Four of these hang a drone's two payload rails from its centre plate, and each also holds one lower tip of the canopy.

Measure from the rail's axis, with the rail running fore and aft. It is a carbon tube, 20 mm outside. The centre plate's underside is 72.5 mm above, and is 1.5 mm thick. Two M3 screws come down through it, 8 and 24 mm inboard of the rail. The canopy tip's rubber grommet rests against your part on an upright face 20.3 mm outboard and 27 mm up, and is held by an M3 screw from outside.

The splayed legs join the rails, so a 3 g landing pushes each hanger up and sideways, with about 130 N each way, or double if only two legs touch. The rail must not be drilled. The same piece should fit left and right, front and rear. 240 a year.

All the interfaces lie in one plane across the rail, so the hanger is a flat profile milled from 6 mm 6061. Turned about, it fits all four corners.

The lower end is a 20.1 mm bore with a 2.5 mm slit below it. An M3 screw across two ears closes it, which grips the rail without drilling it. From there a stem leans inboard to a foot under the two plate screws. A short arm on the outboard side ends at the canopy's grommet.

The sideways push bends the stem most. With two legs down, 255 N acts 50 mm below the foot on a section of roughly 15 × 6 mm. That gives 255 × 50 / (6 × 15² / 6) = 57 MPa, well below what 6061 bears.

The thickness comes from the threads instead. An M3 thread in the edge of a 6 mm plate leaves 1.5 mm on each side. These threads are 8.5 mm deep.

The ears' lower corners are rounded by only 1 mm. The 3.2 mm of the profile's other roundings would take up to 0.7 mm from under the lower edge of the pinch screw's 5.5 mm head, so it would seat on one side and bend the screw. At 1 mm the rounding starts 3 mm below the screw's axis; the head reaches 2.75 mm, and has its full seat.

The model, in OpenSCAD:

```openscad
// Rail hanger. Lies flat about the rail: its x points outboard, its y up. The arm on its side carries a tip of the canopy.

$fn = 96;
eps = 0.01;

TUBE_PLAY = 0.1;  // of a seat over its carbon tube
LEAD_IN = 0.5;    // the chamfer at its mouth
HUB_Z = 667;
PLATE_GAP = 34;
PLATE_T = 1.5;
LOWER_TOP = HUB_Z - PLATE_GAP / 2;
LOWER_Z = LOWER_TOP - PLATE_T;
M3_CLEAR = 3.4;
TUBE_D = 20;
RAIL_X = 130;
RAIL_Z = 576;
HANGER_T = 6;
HANGER_HOLES = [106, 122];
HANGER_EAR = -16;
HANGER_JAW = 8;
HANGER_SLIT = 2.5;
HANGER_THREAD = 8.5;
POST_Z = 603;
CANOPY_WALL = 1.7;
GROMMET_T = 1.5;
SKIN_X = 153.5;
POST_X = SKIN_X - CANOPY_WALL - GROMMET_T;

top = LOWER_Z - RAIL_Z;
post = POST_Z - RAIL_Z;
reach = POST_X - RAIL_X;
x0 = HANGER_HOLES[0] - RAIL_X - 5;
x1 = HANGER_HOLES[1] - RAIL_X + 5;

// Rotations that point a cylinder along an axis
RIGHT = [0, 90, 0];
LEFT = [0, -90, 0];
DOWN = [90, 0, 0];

HANGER_THREADS = [
    for (x = HANGER_HOLES) [[x - RAIL_X, top, 0], DOWN],
    [[reach, post, 0], LEFT]
];

R = 3.2;
EAR_R = 1;  // the ears' lower corners leave the pinch screw's head its full seat

// Corners as [x, y, fillet radius], counterclockwise
CORNERS = [
    [-HANGER_JAW, HANGER_EAR - 4, EAR_R],
    [HANGER_JAW, HANGER_EAR - 4, EAR_R],
    [HANGER_JAW, -11.5, R],
    [14, -5.5, R],
    [14, 6, R],
    [7, 16, R],
    [7, post - 5, R],
    [reach, post - 5, 0],
    [reach, post + 5, 0],
    [4, post + 5, R],
    [x1, top - 12, R],
    [x1, top, 0],
    [x0, top, 0],
    [x0, top - 13, R],
    [x0 + 13, top - 22, R],
    [-10, post, R],
    [-10, 14, R],
    [-14, 6, R],
    [-14, -5.5, R],
    [-HANGER_JAW, -11.5, R]
];

function xy(p) = [p[0], p[1]];
function unit(v) = v / norm(v);

// The points of an arc of radius r that rounds corner p between its neighbours a and b
function fillet(a, p, b, r, steps = 24) =
    r == 0 ? [p] :
    let (
        u = unit(a - p),
        v = unit(b - p),
        half = acos(u * v) / 2,
        c = p + unit(u + v) * r / sin(half),
        from = p + u * r / tan(half) - c,
        start = atan2(from[1], from[0]),
        sweep = (cross(u, v) < 0 ? 1 : -1) * (180 - 2 * half)
    )
    [for (i = [0 : steps]) let (t = start + sweep * i / steps) c + r * [cos(t), sin(t)]];

function rounded(pts) =
    let (n = len(pts))
    [for (i = [0 : n - 1])
        each fillet(xy(pts[(i + n - 1) % n]), xy(pts[i]), xy(pts[(i + 1) % n]), pts[i][2])];

// A round hole, from a point along a direction.
module rod(d, start, way, length) {
    translate(start) rotate(way) translate([0, 0, -eps])
        cylinder(d = d, h = length + eps);
}

// The lead-in of a bore that starts at a point and runs along a direction.
module mouth(d, start, way, size = LEAD_IN) {
    translate(start) rotate(way) translate([0, 0, -eps])
        cylinder(r1 = d / 2 + size + eps, r2 = d / 2 - size, h = 2 * size + eps);
}

module outline() {
    difference() {
        polygon(rounded(CORNERS));
        circle(d = TUBE_D + TUBE_PLAY);
        translate([-HANGER_SLIT / 2, -30]) square([HANGER_SLIT, 30]);
    }
}

module hanger() {
    difference() {
        linear_extrude(height = HANGER_T, center = true) outline();
        for (s = [1, -1])
            mouth(TUBE_D + TUBE_PLAY, [0, 0, s * HANGER_T / 2], [90 + 90 * s, 0, 0]);
        rod(M3_CLEAR, [0, HANGER_EAR, 0], RIGHT, HANGER_JAW + eps);
        rod(3, [0, HANGER_EAR, 0], LEFT, HANGER_JAW + eps);
        for (t = HANGER_THREADS) {
            rod(3, t[0], t[1], HANGER_THREAD);
            rod(2.5, t[0], t[1], HANGER_THREAD + 1);
        }
    }
}

hanger();
```
